Design the middle section of a small vehicle's nose cover; separate side sections are bonded to it 183 mm from the centreline. Heights are from the floor, distances ahead of mid-length. M8 screws hold it to the frame at 45 mm to each side, 880 mm ahead: downward onto a tab at 386 mm, upward against a plate at 164 mm. The frame's front beam ends 945 mm ahead, and the deck starts at 691 mm. Two light bars, 90 × 22 × 10 mm with M4 screws 70 mm apart and an 8 mm plug midway between them on the back, sit 66 mm to each side at 348 mm high, protected from knocks. A 310 × 52 mm number plate is centred at 240 mm. A 236 × 248 mm lid on top gives access inside; one M6 screw holds it, in a 7 mm threaded insert 16 mm ahead of the lid's middle. It meets hand pushes, gravel and sun up to 70 C. Thirty a year.

Ledges, lamp bays and joint flanges on one shell would need a costly mould with slides. At 30 a year it is printed in PA12 powder instead and painted. The section is 366 mm wide and 300 mm deep, and is printed on end to fit the chamber.

The front stands 995 mm ahead, 50 mm beyond the beam. It slopes back above the number plate, and the lamp bay's floor there stands 952 mm ahead, so the 10 mm light bars lie 10 mm or more behind the sloping face. Between that bay and a shallower one below, the face stays flat for the number plate.

Walls are 4 mm, with 6 mm radii on the outer creases. An upper ledge of 5 mm and a lower one of 4 mm meet the frame; their 10 mm holes let the M8 screws take up 1 mm of error in any direction. At each side a 4 mm flange gives the bond most of its area. It is about 42 mm deep up to 305 mm high, and tapers above that to 5 mm where the top begins. Along the top there is no flange, and only the wall's 4 mm edge is bonded.

The part in build123d (millimetres):

```python
"""Bumper centre."""

import math
from build123d import *

DECK_FRONT = -691
DECK_GAP = 4
COVER_T, COVER_EDGE = 4, 6
NOSE = dict(half=183, front=-995, back=DECK_FRONT - DECK_GAP, low=124, crease=305, brow=(-957, 395), slope=11, lid=(236, 248), lid_y=-822, latch=-16,
            corner=(420, -905), corner_low=136, apex=(346, -822, 443), top=456)
LIGHT_BAR_X = 66
LIGHT_BAR_Y = -952
LIGHT_BAR_Z = 348
LIGHT_BAR_SCREWS = 70
FLOOR_Z = 167
BELLY_T = 3
TAB, TAB_Z, TAB_SCREW_X, TAB_SCREW_Y = (130, 45, 8), 378, 45, 880
LAMP_STUB = (8, 12)
SIDES = (1, -1)


def both(half):
    """A symmetric outline from its left half."""
    return [*half, *((-p[0], *p[1:]) for p in reversed(half) if abs(p[0]) > 1e-6)]


def outline(points, radius=0, grow=0):
    """A polygon with round corners, grown all round."""
    with BuildSketch() as shape:
        clockwise = sum((b[0] - a[0]) * (b[1] + a[1]) for a, b in zip(points, [*points[1:], points[0]])) > 0
        Polygon(*(points[::-1] if clockwise else points), align=None)
        if radius:
            fillet(shape.vertices(), radius)
        if grow:
            offset(amount=grow, kind=Kind.INTERSECTION)
    return shape.sketch


def prism(plane, points, start, end, radius=0, grow=0):
    """An outline on a plane, extruded between two offsets of that plane."""
    with BuildPart() as block:
        with BuildSketch(plane.offset(start)):
            add(outline(points, radius, grow))
        extrude(amount=end - start)
    return block.part


def block(x0, x1, y0, y1, z0, z1):
    return Solid.make_box(abs(x1 - x0), abs(y1 - y0), abs(z1 - z0), Plane((min(x0, x1), min(y0, y1), min(z0, z1))))


def rod(d, start, way, length):
    return Solid.make_cylinder(d / 2, length, Plane(start, z_dir=way))


def faceted(facets, depth=0):
    """The convex body behind a set of outward planes, shrunk by a depth."""
    body = block(-1500, 1500, -1500, 1500, -500, 1500)
    for plane in facets:
        body = body.split(plane.offset(-depth), Keep.BOTTOM)
    return body


def through(a, b, c):
    """The plane through three points that run anticlockwise as seen from outside."""
    a, b, c = Vector(a), Vector(b), Vector(c)
    return Plane(a, x_dir=b - a, z_dir=(b - a).cross(c - a))


def corners(w, h, x=0, y=0):
    return [(x + i * w / 2, y + k * h / 2) for i, k in ((-1, -1), (1, -1), (1, 1), (-1, 1))]


def cover_top(end):
    return Plane((0, *end["brow"])).rotated((end["slope"], 0, 0))


def lid_seat(end):
    top = cover_top(end)
    return top.shift_origin(top.from_local_coords((0, (end["lid_y"] - end["brow"][0]) / math.cos(math.radians(end["slope"])), 0)))


def centre_facets(end):
    crease = (0, end["front"], end["crease"])
    return [Plane(crease, z_dir=(0, -1, 0)), through(crease, (1, *crease[1:]), (0, *end["brow"])), cover_top(end)]


def softened(facets):
    """A faceted body with the creases between its facets rounded."""
    body = faceted(facets)
    return body.fillet(COVER_EDGE, [edge for edge in body.edges() if sum(plane.contains(edge @ 0.5, 1e-3) for plane in facets) > 1])


def centre_cover(end):
    """The middle section: a shell with a joint flange at each side, the lid's opening, and ledges for the frame's tabs."""
    half, front, seat, (lid_w, lid_l) = end["half"], end["front"], lid_seat(end), end["lid"]
    facets, ledge_y, ledge_z = centre_facets(end), -TAB_SCREW_Y + 16, TAB_Z + TAB[2]
    with BuildPart() as cover:
        add(softened(facets) & block(-half, half, front, end["back"], end["low"], 500))
        add(faceted(facets, COVER_T), mode=Mode.SUBTRACT)
        for s in SIDES:
            add(faceted(facets, 1) & block(s * half, s * (half - COVER_T), front, -952, end["low"], 500))
            add(faceted(facets, 1) & block(s * (lid_w / 2 - 12), s * (lid_w / 2 - 8), front, ledge_y, ledge_z, 500))
        add(faceted(facets, 1) & block(10 - lid_w / 2, lid_w / 2 - 10, front, ledge_y, ledge_z, ledge_z + 5))
        add(block(-half, half, front + 1, ledge_y, FLOOR_Z - BELLY_T - COVER_T, FLOOR_Z - BELLY_T))
        add(prism(seat, corners(lid_w - 24, lid_l - 24), -COVER_T - 1, 1, 8), mode=Mode.SUBTRACT)
        add(prism(seat, corners(lid_w - 16, 18, 0, end["latch"]), -7, 0))
        add(rod(16, seat.from_local_coords((0, end["latch"], 0)), seat.z_dir, 4))
        add(rod(7, seat.from_local_coords((0, end["latch"], -8)), seat.z_dir, 13), mode=Mode.SUBTRACT)
        for s in SIDES:
            for z in (FLOOR_Z - 12, ledge_z - 4):
                add(rod(10, (s * TAB_SCREW_X, -TAB_SCREW_Y, z), (0, 0, 1), 10), mode=Mode.SUBTRACT)
    return cover.part


def light_bar_holes(x, y, z):
    return [rod(d, (x + dx, y - 1, z), (0, 1, 0), COVER_T + 2) for dx, d in ((-LIGHT_BAR_SCREWS / 2, 4.5), (0, LAMP_STUB[0] + 1), (LIGHT_BAR_SCREWS / 2, 4.5))]


front, low = NOSE["front"], NOSE["low"]
lamp_bay, notch = both([(150, 314), (136, 378)]), both([(172, low - 10), (128, 195)])
inside = faceted(centre_facets(NOSE), 1) & block(-200, 200, -1100, 0, low, 500)
with BuildPart() as bumper:
    add(centre_cover(NOSE))
    for shape, floor in ((lamp_bay, -LIGHT_BAR_Y), (notch, -front - 22)):
        add(prism(Plane.XZ, shape, floor - COVER_T, -front, 4, COVER_T) & inside)
        add(prism(Plane.XZ, shape, floor, 1100, 4), mode=Mode.SUBTRACT)
    add(prism(Plane.XZ, both([(172, low - 10), (157, low + 18)]), 940, 1100), mode=Mode.SUBTRACT)
    for s in SIDES:
        add(light_bar_holes(s * LIGHT_BAR_X, LIGHT_BAR_Y, LIGHT_BAR_Z), mode=Mode.SUBTRACT)

result = bumper.part
```
